We need a link between a gearmotor's shaft and a plastic track sprocket on a small indoor robot, 6,000 a year.

Measure z from the motor end, outward. The shaft is 4 mm across and reaches z 9.4. From z 1.4 on it has a flat, 1.5 mm from the axis.

The sprocket's end face sits at z 14. Its socket is 11 mm deep: 8.08 mm round with two flats 6.23 mm apart at the mouth, closing by 0.5° a side. Behind it is a 2 mm plastic web with a 4.75 mm hole, whose outer face is at z 27. An M3 x 8 cap screw enters there and must hold the sprocket on without crushing the web.

Torque reaches 0.25 N m when the motor stalls. The wheel load is 14.5 N, at worst at z 47, with 8.7 N sideways 29 mm below the axis.

The part has to grip a flatted shaft at one end and fill a tapered plastic socket at the other. I turn it from 6061-T6 bar and mill the two flats.

The body is 12 mm across. That leaves 4 mm of wall round the 4 mm bore, or eight turns of M3 thread for a set screw at z 4.5, which presses on the shaft's flat.

The tongue is 8 mm across with flats 6 mm apart. Its round sides taper by 0.5° with the socket, and at 10.7 mm long it stops 0.3 mm short of the bottom. At the tongue's root the wheel loads bend it with 14.5 × 33 + 8.7 × 29 = 731 N mm, about 19 MPa.

A 4.6 mm nose carries on through the web and ends flush at z 27. The screw's head tightens on this nose and only overlaps the plastic. The M3 thread is 9 mm deep, enough for the 8 mm screw.

The model, in CadQuery:

```python
"""Coupler."""

import math
import cadquery as cq

EDGE = 0.3
WEB_T = 2.0
SOCKET_L = 11.0
COUPLER_D, COUPLER_L, SET_SCREW_Z = 12.0, 14.0, 4.5
TONGUE_D = 8.0
TONGUE_AF = 6.0
TONGUE_LEAD = 0.3
TONGUE_TAPER = 0.5
NOSE_D = 4.6
TONGUE_L, COUPLER_END = SOCKET_L - EDGE, COUPLER_L + SOCKET_L + WEB_T
COUPLER_BORE_L, COUPLER_TAP_L = 10.5, 9.0
SHAFT_D = 4.0


def lean(height, degrees):
    """How far a drafted wall moves over its height."""
    return abs(height) * math.tan(math.radians(degrees))


def turned(points):
    """A profile of (radius, z) points revolved about z."""
    return cq.Workplane("XZ").polyline(points).close().revolve(360, (0, 0), (0, 1))


step, end, r, nose = COUPLER_L + TONGUE_L, COUPLER_END, COUPLER_D / 2, NOSE_D / 2
tip = TONGUE_D / 2 - lean(TONGUE_L - TONGUE_LEAD, TONGUE_TAPER)
coupler = turned([(0, 0), (r - EDGE, 0), (r, EDGE), (r, COUPLER_L - EDGE), (r - EDGE, COUPLER_L), (TONGUE_D / 2, COUPLER_L), (tip, step - TONGUE_LEAD),
                  (tip - TONGUE_LEAD, step), (nose, step), (nose, end), (0, end)])
flats = (
    cq.Workplane("XY", origin=(0, 0, COUPLER_L))
    .pushPoints([(0, side * (TONGUE_AF / 2 + r) / 2) for side in (-1, 1)])
    .rect(2 * r, r - TONGUE_AF / 2)
    .extrude(end - COUPLER_L)
)
coupler = coupler.cut(flats)
# Reamed for the motor's shaft, and tapped M3 for the sprocket's screw and the set screw
bore = turned([(0, 0), (SHAFT_D / 2 + EDGE, 0), (SHAFT_D / 2, EDGE), (SHAFT_D / 2, COUPLER_BORE_L), (1.25, COUPLER_BORE_L + 0.45), (1.25, end - COUPLER_TAP_L),
               (1.5, end - COUPLER_TAP_L), (1.5, end), (0, end)])
set_screw = cq.Workplane("XZ", origin=(0, 0, SET_SCREW_Z)).circle(3 / 2).extrude(-r)
coupler = coupler.cut(bore).cut(set_screw)

result = coupler
```
